A radio and a satellite receiver sit on top of the front frame beam of a spray drone, under a hood. They need something to stand on.

- The beam is an open trough, 84 mm wide and 320 mm long, with four M4 threads in its rim at x = ±38, y = ±35 from its middle.
- Each unit weighs 70 g, has a 64 x 50 mm foot and is held from below by two M4 screws, 52 mm apart. One goes to the left and one to the right.
- Their leads rise out of the trough between them.
- Landings and handling: allow for 10 g.
- The hood keeps rain off from above, but damp and spray drift can reach the place.

The yearly need is 200.

The units are light and the beam's rim is flat, so a plain plate does. I cut it by laser from 2.28 mm 5052-H32 sheet, with no bends.

It measures 230 x 82 mm, just inside the beam's width. The units stand 78 mm either side of the middle, and their screw heads hang in the open trough. Four 4.5 mm holes meet the beam's threads. An opening of 50 x 44 mm between the units lets the leads up, with 8 mm corners.

Each unit's weight acts 40 mm outside the nearest screws. At 10 g that is 7 N x 40 mm = 0.28 N m. The 77 mm of plate beyond those screws weighs 39 g and adds 3.8 N x 38.5 mm = 0.15 N m. The plate is weakest across the opening, where 82 - 44 = 38 mm of width is left: a section modulus of 38 x 2.28² / 6 = 33 mm³, and at most 0.43 N m / 33 mm³ = 13 MPa. The sheet needs no flange. Tumbling takes off the burrs, and 5052 stands the damp without a coating.

The part in build123d (millimetres):

```python
"""Radio deck."""

import math
from collections import namedtuple
from build123d import *

PITCH = {3: 0.5, 4: 0.7, 5: 0.8, 6: 1, 8: 1.25}  # ISO 261, coarse
CLEARANCE = {3: 3.4, 4: 4.5, 5: 5.5, 6: 6.6, 8: 9}  # ISO 273, medium
SHEET = 2.28  # thickness of the plate
BEAM_BOSSES = [(x, y) for x in (-38, 38) for y in (-35, 35)]
DECK_SIZE, MODULE_XS, MODULE_SCREWS = (230, 82), (-78, 78), [(-26, 0), (26, 0)]
Bore = namedtuple("Bore", "at along d depth kind", defaults=["drill"])  # kinds: drill, ream, bore, pocket, tap, tap through


def holes(bores):
    """Cuts these holes into the open part. A blind thread has its core drilled three pitches deeper."""
    cutters = []
    for b in bores:
        mouth = Plane(Vector(b.at), z_dir=Vector(b.along))
        cutters.append(Solid.make_cylinder(b.d / 2, b.depth, mouth))
        if b.kind == "tap":
            cutters.append(Solid.make_cylinder((b.d - PITCH[b.d]) / 2, 3 * PITCH[b.d], mouth.offset(b.depth)))
    for cutter in cutters:
        add(cutter, mode=Mode.SUBTRACT)


def outline(corners, plane=Plane.XY):
    """A face through corners (u, v), or (u, v, radius) where they are rounded."""
    face = Face(Wire.make_polygon([c[:2] for c in corners]))
    for u, v, radius in (c for c in corners if len(c) == 3):
        face = face.fillet_2d(radius, [min(face.vertices(), key=lambda p: math.hypot(p.X - u, p.Y - v))])
    return plane * (face if face.normal_at().Z > 0 else -face)


def block(xs, ys, zs, radius=0, mode=Mode.ADD):
    """Adds a box between these limits, its upright edges rounded."""
    (x0, x1), (y0, y1), (z0, z1) = sorted(xs), sorted(ys), sorted(zs)
    corners = [(x, y, radius) if radius else (x, y) for x, y in ((x0, y0), (x1, y0), (x1, y1), (x0, y1))]
    extrude(outline(corners, Plane.XY.offset(z0)), z1 - z0, mode=mode)


def about(size, middle=0):
    return middle - size / 2, middle + size / 2


ABOVE = (0, 0, 1)


def around(centre, offsets):
    return [(centre[0] + x, centre[1] + y) for x, y in offsets]


with BuildPart() as deck:
    block(*map(about, DECK_SIZE), (0, SHEET), 6)
    holes([Bore((x, y, 0), ABOVE, CLEARANCE[4], SHEET) for x, y in BEAM_BOSSES + [p for x in MODULE_XS for p in around((x, 0), MODULE_SCREWS)]])
    block(about(50), about(44), (0, SHEET), 8, Mode.SUBTRACT)

result = deck.part
```
